The hinge of a knee brace needs a plain bearing between its swinging plate and its fixed pivot.

- Plate: hardened steel, 3 mm thick, with a ground hole of 13 mm.
- Pivot: stainless steel, 9.93 mm in diameter, through the middle of that hole.
- An acetal washer lies on each side of the plate. The washers are 3.4 mm apart and take all side thrust.
- Radial load: 545 N with the knee locked, and twice that if one hinge carries everything.
- Swing: −10° to 120°, at up to 300° a second.
- Greased once, at assembly; sweat may reach it.
- 4,000 a year.

The load is high for the size and the motion slow: 300° a second at a 5 mm radius is only 26 mm/s. Phosphor bronze with grease suits that, and a ring this simple is turned, drilled, reamed and parted off in one chucking.

The outside is 13.04 mm, a press fit of 0.04 mm in the plate. The bore is 10 mm. Pressing may close it by about the same 0.04 mm, which leaves some 0.03 mm of play on the pivot.

The bush is 3 mm long, flush with the plate, and needs no flange because the washers take the thrust and shut it in. One end has 0.3 mm chamfers outside and in, and the outer one leads it into the hole. That leaves 2.7 mm of full bore: 545 / (9.93 × 2.7) = 20 MPa, or 41 MPa if one hinge bears it all.

The model, in build123d:

```python
"""Bush. Shut in between the two acetal washers."""

from build123d import *

CENTRE_T = 3
BUSH_D = 13
BUSH_BORE = 10
BUSH_LEAD = 0.3
METAL_PRESS = 0.04


def discs(d, places=((0, 0),), z=0):
    with BuildSketch(Plane.XY.offset(z)) as s:
        with Locations(*places):
            Circle(d / 2)
    return s.sketch


with BuildPart() as p:
    extrude(discs(BUSH_D + METAL_PRESS), amount=CENTRE_T)
    extrude(discs(BUSH_BORE), amount=CENTRE_T, mode=Mode.SUBTRACT)
    chamfer(p.edges().filter_by(GeomType.CIRCLE).group_by(Axis.Z)[0], BUSH_LEAD)

result = p.part
```
